- A pumping handle springs back after each stroke. This part stops it upright, and must also survive someone pushing the handle the wrong way with 250 N at its end, 167 mm from the pivot.
- Datum: the inner face of the frame plate that carries the part. The plate is 5 mm thick.
- The handle is a flat steel lever, 10 mm thick, lying 7.5 to 17.5 mm from that face.
- It meets the stop with its edge, where the stopping force acts 22.5 mm from the pivot.
- A crank passes 0.2 mm off the plate's outer face, so nothing may stand out there.
- Indoor air, 1,000 a year.

The misuse load decides the size: 250 x 167 / 22.5 = 1.86 kN on the stop. It acts at the lever's middle, 12.5 mm off the plate, and tilts the stop with 23 N m.

A plain round post is enough. It is 18 mm long, so the whole edge of the lever meets it, and 14 mm thick. Tilting over the rim of its foot, 6.7 mm from the middle, pulls the screw with 23 / 0.0067 = 3.4 kN, well within the preload of an M6.

The post is tapped M6, 9 mm deep, and drawn against the plate by a countersunk screw from outside. The head lies flush, so the crank can pass.

It is turned from 42CrMo4 bar, so that neither the thread nor the struck side gives way. Foot and thread are cut in one holding, which keeps the foot square and the post upright.

The model, in OpenSCAD:

```openscad
// Handle stop.

$fn = 96;

EDGE = 0.5;
PITCH = 1;  // ISO 261, M6
CORE = 5;   // core drill, M6
HANDLE_STOP_D = 14;
STOP_FOOT_L = 18;
STOP_THREAD = 9;
eps = 0.01;

// A turned piece with its outer rims chamfered at both ends.
module turned(d, l, size) {
    rotate_extrude()
        polygon([
            [0, 0], [d / 2 - size, 0], [d / 2, size],
            [d / 2, l - size], [d / 2 - size, l], [0, l]
        ]);
}

// Blind thread: a countersunk mouth, and a core hole three pitches deeper that ends in the drill's point.
module tapped(d, pitch, core, depth) {
    floor_z = depth + 3 * pitch;
    rotate_extrude()
        polygon([
            [0, -eps], [d / 2 + EDGE + eps, -eps], [d / 2, EDGE],
            [d / 2, depth], [core / 2, depth],
            [core / 2, floor_z], [0, floor_z + 0.3 * core]
        ]);
}

difference() {
    turned(HANDLE_STOP_D, STOP_FOOT_L, 0.3);
    tapped(6, PITCH, CORE, STOP_THREAD);
}
```
